Design the bolt that clamps an arm or an antenna to the top of a toy robot's head, and that a child slackens a quarter turn to swing the limb. Below its seat it passes a 3.3 mm strip with a 13.8 mm hole, which on the arms has a raised ring 16.4 mm across, and enters the head, where a single turn of right-handed thread for a bolt 13 mm outside, 11 mm at the root and 3 mm pitch has its middle 2.3 mm under the top face; see-through holes in the head begin 6.2 mm under that face and should stay almost clear. The set's 17 mm wrench or cross-bladed screwdriver tightens it to 0.35 N m, moulds cannot unscrew, and the yearly need is 300,000.

Length is the main choice. The bolt has to keep its thread when slackened, yet not fill the see-through holes. At 11 mm it reaches 7.7 mm into the head, so its tip shows only 1.5 mm in a hole, and it leaves the thread after about 1.5 turns, well past the quarter turn used for posing.

A 22 mm flange covers the whole clamping ring. The hexagon is 17 mm across flats, with a round socket and a cross slot, so either tool works. A plain collar, 13.2 mm across and 2.7 mm long, centres the strip and lets it swing on a smooth surface.

The bolt is ABS. Its mould splits along the shank, so the thread comes free without turning, and a slide forms the head. A 7.2 mm core, which narrows slightly toward the tip, leaves a 2 mm wall under the thread, as thick as the tip, so that the shank cools evenly there. The collar is 3 mm thick round the same core, so it cools later and may sink a little. The strip hides this, and a sunk collar only adds to the strip's 0.3 mm of play all round. A 9.2 mm core would thin the collar to 2 mm, but would leave the screwdriver only 0.4 mm of slot at each end of the 10 mm cross.

CAD program (CadQuery, mm):

```python
"""Top bolt."""

from math import cos, radians, sin, tan
import cadquery as cq

WALL = 2
DRAFT = 0.6
LEAD_IN = 0.4  # chamfer of tips and mouths
THREAD_D = 13
ROOT_D = 11
LEAD = 3
CREST_W = 0.7
FLANK = 0.4  # slope of each flank
RIDGE_SINK = 0.25  # the ridge's foot lies this far within its shank or bore
RUN_IN = 1.25  # from a bolt's tip to the start of its ridge
HEX_AF = 17
HEX_CORNER_R = 1
HEX_EDGE_R = 0.6
BOLT_HEAD_H = 7.7
FLANGE_D = 22
FLANGE_H = 1.2
SOCKET_D = 13
SOCKET_FLOOR = 2.6
CROSS_L, CROSS_W, CROSS_DEEP = 10, 2.2, 1.8  # cross slot for the set's screwdriver
CORE_D = 7.2
COLLAR_D = 13.2
COLLAR_L = 2.7
TOP_BOLT_L = 11  # 1.5 turns in the head; the tip stands 1.5 in a see-through hole


def lean(length, angle=DRAFT):
    return length * tan(radians(angle))


def section(*corners, rounds=()):
    """A closed outline; rounds gives (corner number, radius)."""
    outline = cq.Sketch().polygon([*corners, corners[0]])
    for number, radius in rounds:
        corner = cq.selectors.NearestToPointSelector((*corners[number], 0))
        outline = outline.reset().vertices(corner).fillet(radius)
    return cq.Workplane("XZ").placeSketch(outline.reset())


def ridge():
    """A length of thread ridge that starts on +X at z = 0."""
    crest = THREAD_D / 2
    foot = ROOT_D / 2 - RIDGE_SINK
    half = CREST_W / 2 + FLANK * (crest - foot)
    path = cq.Wire.makeHelix(LEAD, LEAD, foot)
    return (
        cq.Workplane("XZ")
        .polyline([(foot, -half), (crest, -CREST_W / 2), (crest, CREST_W / 2), (foot, half)])
        .close()
        .sweep(path, isFrenet=True)
    )


def hexagon():
    r = HEX_AF / 2 / cos(radians(30))
    corners = [(r * cos(radians(a)), r * sin(radians(a))) for a in range(0, 360, 60)]
    return cq.Sketch().polygon([*corners, corners[0]]).vertices().fillet(HEX_CORNER_R).reset()


length = TOP_BOLT_L
collar = COLLAR_L
head_h = BOLT_HEAD_H

seat_r, seat_h = FLANGE_D / 2, FLANGE_H
root_r, collar_r = ROOT_D / 2, COLLAR_D / 2

head = (
    cq.Workplane("XY", origin=(0, 0, seat_h))
    .placeSketch(hexagon())
    .extrude(head_h - seat_h, taper=DRAFT)
    .faces(">Z")
    .edges()
    .fillet(HEX_EDGE_R)
)

shank = [
    (0, -length),
    (root_r - LEAD_IN, -length + lean(root_r)),
    (root_r, -length + LEAD_IN),
    (root_r, root_r - collar_r - collar),
    (collar_r, -collar),
    (collar_r, 0),
]
seat = [(seat_r, lean(seat_r - collar_r)), (seat_r, seat_h), (0, seat_h)]
body = head.union(
    section(*shank, *seat, rounds=[(len(shank), 0.4), (len(shank) + 1, 0.5)]).revolve(360, (0, 0), (0, 1))
)

socket_r = SOCKET_D / 2
socket = section(
    (0, head_h),
    (socket_r + 0.3, head_h),
    (socket_r, head_h - 0.3),
    (socket_r - lean(head_h), SOCKET_FLOOR),
    (0, SOCKET_FLOOR),
    rounds=[(3, 0.8)],
).revolve(360, (0, 0), (0, 1))

slot = (
    cq.Workplane("XY", origin=(0, 0, SOCKET_FLOOR - CROSS_DEEP))
    .box(CROSS_L, CROSS_W, CROSS_DEEP, centered=(True, True, False))
    .edges("|Z")
    .fillet(0.5)
)
cross = slot.union(slot.rotate((0, 0, 0), (0, 0, 1), 90))

core_floor = WALL - length
core = section(
    (0, SOCKET_FLOOR),
    (CORE_D / 2, SOCKET_FLOOR),
    (CORE_D / 2 - lean(SOCKET_FLOOR - core_floor), core_floor),
    (0, core_floor),
    rounds=[(2, 1)],
).revolve(360, (0, 0), (0, 1))

body = body.cut(socket).cut(cross).cut(core)

# The turns of the shank; the last runs into the collar.
turn = ridge().rotate((0, 0, 0), (0, 0, 1), 90)
for k in range(int((length - RUN_IN - collar + LEAD / 2) / LEAD)):
    body = body.union(turn.translate((0, 0, RUN_IN - length + k * LEAD)))

result = body
```
